A gantry's cross beam stands on edge against two brackets. Dowels locate it; these pieces hold it against the bracket, above and below.

- The beam's flank stands square to the bracket's face and has a slot along it. The slot's opening lies 8 to 16 mm from the bracket's face; its lip is 3 mm thick, with 10 mm of depth in all.
- The bracket has M6 threads, 11 mm deep, in a row 9.5 mm from the flank at 60 mm pitch. Three serve each piece.
- The bracket's face ends 23 mm beyond the flank, and is 310 mm long.
- Worst pull of the beam away from the bracket: 2.2 kN on one piece, reversing as the gantry accelerates.
- The beam must come off without being slid out endways.
- 800 a year.

The strip is a small clamp with a hook at one edge and a heel at the other. Its section is constant, so it is extruded in 6063-T6, sawn to 190 mm and counterbored for three M6 screws.

The hook is 7.5 mm thick, so it enters the 8 mm opening from the side, and reaches 5 mm in, past the 3 mm lip. It bears on the slot's flank nearest the bracket.

The underside is relieved by 0.5 mm except for a heel 2.5 mm wide at the far edge. Without that relief the strip could sit flat on the bracket before the hook gripped. With it, about 40% of the screws' force reaches the hook: the heel is 7.25 mm from the screws, and the hook 11. Holding 2.2 kN then takes 5.5 kN, or 1.8 kN a screw. The section is 18 mm high, within the 23 mm of bracket.

CAD program (CadQuery, mm):

```python
"""Clamping strip."""

import cadquery as cq

CLEARANCE = {6: 6.6}
COUNTERBORE = {6: 11}
SIDE_SLOT_WIDTH, SIDE_SLOT_Z = 8, 12  # in the Y frame
LENGTH, HEIGHT, THICKNESS = 190, 18, 17.5
HOOK = (7.5, 5)
HEEL = (2.5, 0.5)
PITCH, SCREW = 60, 9.5
SUNK = 6.5


def clamping_strip_section():
    """Only its heel stands on the bracket, so that the screws draw its hook onto the flank of the Y frame's side slot."""
    flank, (hook, reach), (heel, relief) = SIDE_SLOT_Z - SIDE_SLOT_WIDTH / 2, HOOK, HEEL
    return [(0, relief), (0, flank), (-reach, flank), (-reach, flank + hook), (0, flank + hook), (0, THICKNESS), (HEIGHT, THICKNESS), (HEIGHT, 0),
            (HEIGHT - heel, 0), (HEIGHT - heel - 2 * relief, relief)]


strip = (
    cq.Workplane("YZ")
    .workplane(offset=-LENGTH / 2)
    .polyline(clamping_strip_section())
    .close()
    .extrude(LENGTH)
    .edges("|X")
    .fillet(0.5)
)

strip = (
    strip.copyWorkplane(cq.Workplane("XY", origin=(0, SCREW, THICKNESS)))
    .pushPoints([(k * PITCH, 0) for k in (-1, 0, 1)])
    .cboreHole(CLEARANCE[6], COUNTERBORE[6], SUNK)
)

result = strip
```
